- Job: joins a drone's arm to its fuselage at one corner.
- Datum: the corner point at mid height; u runs outward along the arm, v across it, z up.
- Arm: a carbon tube, 50 mm outside and 46 mm inside, with glass ply in and on its ends, on the u axis. Its inner end stands at u = −12.
- Plates: flat faces at z = ±31, covering at least u = −22.5 to 37. Both have 4.5 mm holes at u = ±15.5, v = ±24.5.
- A 14 mm upright safety pin crosses tube and plates at u = 6.
- Beam ends stand at v = ±29.6.
- On the tube, the clamp of the arm's fold hinge begins at u = 75.5 at the nearest.
- Load: 824 N upward at u = 801.
- Four 8 mm leads pass from behind into the tube, beside the pin.
- Outdoors, in sea air; carbon must not touch bare metal.
- 600 a year.

The load makes 660 N m at the corner, so the block needs a long hold on the tube and broad faces for the plates. At 600 a year I mill it from 6061-T6 bar.

The body fills the 62 mm between the plates and is 58 mm wide, 0.6 mm clear of each beam. Its faces are bonded to the plates, with four M4 threads in each for screws.

A round 55 mm boss carries the bore out to u = 74, which gives the tube an 86 mm seat. At the boss's root the moment is 824 × 764 mm = 630 N m. Even without the tube's help the boss would bear about 128 MPa there.

The bore is 50.3 mm, for 0.15 mm of glue all round, so carbon and metal stay apart. The tube stops on a shoulder, which that glue doesn't cover: so the block is anodised and primed, and the tube's cut end is sealed with epoxy before it goes in. Behind it a 42 mm passage lets the leads into the tube, where 16 mm is left on each side of the pin.

CAD program (FreeCAD, mm):

```python
"""Corner block. Bonded, pinned and screwed between the plates, it holds the bonded, pinned tube; leads pass through it from behind."""

from math import radians, tan

import FreeCAD as App
import Part
from FreeCAD import Vector

BEAM_DEPTH = 62
PITCH = {3: 0.5, 4: 0.7, 5: 0.8, 6: 1, 8: 1.25}
BLOCK_BACK, BLOCK_NOSE, BLOCK_WIDTH, BOSS_END = -22.5, 37, 58, 74
BLOCK_SEAT, CABLE_PASSAGE = -12, 42
BLOCK_SCREW_U, BLOCK_SCREW_V = 15.5, 24.5
BLOCK_TAP = 13
CORNER_PIN_U = 6
CORNER_PIN_HOLE = 14
TUBE_D = 50
GLUE_LINE = 0.15  # epoxy with glass beads, between the tube's glass ply and anodised, primed metal: no carbon touches aluminium
BLOCK_BORE = TUBE_D + 2 * GLUE_LINE
SLEEVE_D = 55
LEAD_IN = 0.5
PIN_EDGE = 0.3

X = Vector(1, 0, 0)
Z = Vector(0, 0, 1)


def all_four(points):
    """The points and their images in the other three quarters."""
    return [(sx * x, sy * y) for x, y in points for sy in (-1, 1) for sx in (-1, 1)]


def pin_hole(d, half, edge=PIN_EDGE):
    """A through hole along z with a lead-in at the faces above and below."""
    straight = half - edge
    bore = Part.makeCylinder(d / 2, 2 * straight, Vector(0, 0, -straight))
    above = Part.makeCone(d / 2, d / 2 + edge, edge, Vector(0, 0, straight))
    below = Part.makeCone(d / 2, d / 2 + edge, edge, Vector(0, 0, -straight), -Z)
    return bore.multiFuse([above, below])


def tapped(d, depth):
    """A blind tapped hole along -z: the thread at its major diameter, the tap drill three pitches deeper."""
    pitch = PITCH[d]
    core, bottom = (d - pitch) / 2, depth + 3 * pitch
    tip = core / tan(radians(59))
    thread = Part.makeCylinder(d / 2, depth, Vector(0, 0, -depth))
    drill = Part.makeCylinder(core, bottom - depth, Vector(0, 0, -bottom))
    point = Part.makeCone(0, core, tip, Vector(0, 0, -bottom - tip))
    return thread.multiFuse([drill, point])


BLOCK_SCREWS = all_four([(BLOCK_SCREW_U, BLOCK_SCREW_V)])


def tube_seat(mouth, seat, d):
    """A bore along x from its mouth, which has a lead-in, to the shoulder that the tube stops on."""
    inner = mouth - LEAD_IN
    bore = Part.makeCylinder(d / 2, inner - seat, Vector(seat, 0, 0), X)
    return bore.fuse(Part.makeCone(d / 2, d / 2 + LEAD_IN, LEAD_IN, Vector(inner, 0, 0), X))


block = Part.makeBox(BLOCK_NOSE - BLOCK_BACK, BLOCK_WIDTH, BEAM_DEPTH, Vector(BLOCK_BACK, -BLOCK_WIDTH / 2, -BEAM_DEPTH / 2))
boss = Part.makeCylinder(SLEEVE_D / 2, BOSS_END - BLOCK_NOSE, Vector(BLOCK_NOSE, 0, 0), X)
part = block.fuse(boss)

part = part.cut(tube_seat(BOSS_END, BLOCK_SEAT, BLOCK_BORE))
part = part.cut(Part.makeCylinder(CABLE_PASSAGE / 2, BOSS_END - BLOCK_BACK, Vector(BLOCK_BACK, 0, 0), X))
part = part.cut(pin_hole(CORNER_PIN_HOLE, BEAM_DEPTH / 2).translated(Vector(CORNER_PIN_U, 0, 0)))

screw_hole = tapped(4, BLOCK_TAP)
for u, v in BLOCK_SCREWS:
    for side, turn in ((-1, 180), (1, 0)):
        place = App.Placement(Vector(u, v, side * BEAM_DEPTH / 2), App.Rotation(X, turn))
        part = part.cut(screw_hole.transformed(place.toMatrix()))

result = part.removeSplitter()
Part.show(result)
```
